A cable guide is strapped to a robot's upper arm, and this is the strap's plain half. The arm there is a painted aluminium barrel, 120 mm in diameter. Take its axis as the datum.

The guide's half covers the other side and stops 0.5 mm short of the plane through the axis. It has M4 nuts trapped 72.5 mm to each side of the axis, with their outer faces 10 mm beyond that plane. A turning joint begins 16 mm from the strap's middle, measured along that axis.

The torch cable may tug with 50 N at 158 mm from the axis. The strap must not creep round or mark the paint. We need 150 a year, in a shop with spatter and dust.

PA12 printed from powder needs no mould for 150 pieces, and it is softer than the paint's aluminium backing.

The strap is a half ring with a 60 mm inner radius, 10 mm thick and 22 wide. Its edge stays 5 mm from the turning joint. It also stops 0.5 mm short of the middle plane, so a 1 mm gap remains and the screws squeeze the barrel rather than the ears.

Each ear reaches 10 mm from the plane, so an M4 x 20 screw ends flush with the nut's outer face. The space above the ear is cleared for the screw's head.

The cable's tug is 50 x 0.158 = 7.9 N m. With 500 N in each screw and a friction of 0.2, the grip is about 4 x 0.2 x 500 x 0.06 = 24 N m. The screws pull 8.7 mm outside the strap's middle, so just past the ear it sees 500 x 8.7 x 6 / (22 x 9.3²) + 500 / 205 = 16 MPa.

The model, in CadQuery:

```python
"""Elbow band."""

import cadquery as cq

CLEAR = {2.5: 2.9, 3: 3.4, 4: 4.5, 5: 5.5, 6: 6.6, 8: 9, 10: 11, 12: 13.5}
COUNTERBORE = {3: 6.5, 4: 8, 5: 9.5, 6: 11, 8: 14}
BAND_W = 22
BAND_T = 10

BAND_EAR = 8


def half_band(radius):
    """Half a strap round Z, on the +Y side, with an ear at each end."""
    outer = radius + BAND_T
    other_half = (
        cq.Workplane("XZ", origin=(0, 0.5, 0))
        .rect(4 * outer, 2 * BAND_W)
        .extrude(2 * outer)
    )
    return (
        cq.Workplane("XY")
        .circle(outer)
        .extrude(BAND_W / 2, both=True)
        .union(cq.Workplane("XY").box(2 * (outer + BAND_EAR), 20, BAND_W))
        .cut(cq.Workplane("XY").circle(radius).extrude(BAND_W, both=True))
        .cut(other_half)
    )


def band_screws(radius):
    return [(side * (radius + BAND_T + 2.5), 0) for side in (-1, 1)]


def make_band(radius):
    ears = cq.Workplane("XZ", origin=(0, 10, 0)).pushPoints(band_screws(radius))
    holes = ears.circle(CLEAR[4] / 2).extrude(10)
    head_room = ears.circle(COUNTERBORE[4] / 2).extrude(-40)
    return half_band(radius).cut(holes).cut(head_room)


ELBOW_BAND_R = 60

result = make_band(ELBOW_BAND_R)
```
